We need a foot for a bench shaker of 9.3 kg that stands on four of them, 166 mm apart across and 229 mm front to back. At 2,000 instruments a year that makes 8,000 feet.

Each foot fits against a flat round pad, 34 mm across, under the cast base. In the pad's middle is an M8 thread, 16 mm deep. The pad must end up 14 mm above the bench, so that air and a drain hose have room under the base. Assemblers fit the feet by hand.

A foot carries about 23 N. The drive is balanced, but full sample tubes leave up to 5.3 N of sideways pull on the whole instrument, turning 50 times a second. It mustn't wander on a smooth bench, which may be wet with water, mild soap or 70% ethanol.

To stay put, the instrument needs grip: 5.3 N of pull on 91 N of weight asks for a friction of only 0.06, which rubber should give even when wet, though that is still to be tested. I mould the foot in NBR round the head of an M8 × 16 hexagon bolt, so that rubber and thread are one piece to fit.

The foot is 36 mm across and 14 mm high, as the pad's height asks. The bolt's head is 13 mm across its flats and lies wholly inside the rubber, with 2 mm above it. Its flats keep it from turning when the foot is screwed in, and 14 mm of thread stands out for the base.

Eight flutes round the edge, 1.5 mm deep, give fingers a hold. Underneath, a recess 2.5 mm deep leaves an outer ring to stand on and still 4.2 mm of rubber under the bolt's head. The lower edge has a 1 mm chamfer.

CAD program (OpenSCAD, mm):

```openscad
// Foot.

$fn = 96;

FOOT_H = 14;
FOOT_D = 36;
FOOT_BOLT_Z = 12;

FLUTES = 8;
FLUTE_R = 6.5;
FLUTE_AT = FOOT_D / 2 + 5;
ROUND = 1.5;
CHAMFER = 1;
ARC_STEPS = 16;
eps = 0.01;

// Each rounding touches the rim and a flute; its centre lies at round_a to
// either side of the flute, and it meets the flute at the angle meet_a.
round_at = FOOT_D / 2 - ROUND;
round_a = acos((pow(round_at, 2) + pow(FLUTE_AT, 2) - pow(FLUTE_R + ROUND, 2))
               / (2 * round_at * FLUTE_AT));
meet_a = atan2(round_at * sin(round_a), FLUTE_AT - round_at * cos(round_a));

function polar(r, a) = r * [cos(a), sin(a)];

// An arc without its last point, which the next arc begins with.
function arc(centre, r, from, to) =
    [for (k = [0 : ARC_STEPS - 1]) centre + polar(r, from + (to - from) * k / ARC_STEPS)];

// The fluted outline, drawn in by inset.
function plan(inset = 0) = [
    for (i = [0 : FLUTES - 1])
        let (a = i * 360 / FLUTES)
        each concat(
            arc(polar(round_at, a - round_a), ROUND - inset, a - round_a, a + meet_a),
            arc(polar(FLUTE_AT, a), FLUTE_R + inset, a + 180 + meet_a, a + 180 - meet_a),  // finger flutes
            arc(polar(round_at, a + round_a), ROUND - inset, a - meet_a, a + round_a),
            arc([0, 0], FOOT_D / 2 - inset, a + round_a, a + 360 / FLUTES - round_a)
        )
];

function at_height(points, z) = [for (p = points) [p.x, p.y, z]];

module body() {
    n = len(plan());
    polyhedron(
        points = concat(
            at_height(plan(CHAMFER), 0),
            at_height(plan(), CHAMFER),
            at_height(plan(), FOOT_H)
        ),
        faces = concat(
            [[for (i = [0 : n - 1]) i]],
            [[for (i = [n - 1 : -1 : 0]) 2 * n + i]],
            [for (ring = [0, n], i = [0 : n - 1])
                let (j = (i + 1) % n)
                each [
                    [ring + i, ring + n + i, ring + n + j],
                    [ring + i, ring + n + j, ring + j]
                ]]
        )
    );
}

// An upright round boss, or a core pin, d across at its tip.
module peg(d, root, tip, draft = 1) {
    wide = d / 2 + (tip - root) * tan(draft);
    translate([0, 0, root])
        cylinder(h = tip - root, r1 = wide, r2 = d / 2);
}

// A hex screw, its head standing on z = 0 and its shank below.
module hex_screw(d, length) {
    c = 0.12 * d;
    rotate_extrude()
        polygon([[0, -length], [d / 2 - c, -length], [d / 2, c - length], [d / 2, eps], [0, eps]]);
    cylinder(h = 5.3, r = 6.5 / cos(30), $fn = 6);
}

difference() {
    body();
    peg(20, -eps, 2.5, 30);
    translate([0, 0, FOOT_BOLT_Z])
        rotate([180, 0, 0])
            hex_screw(8, 16);
}
```
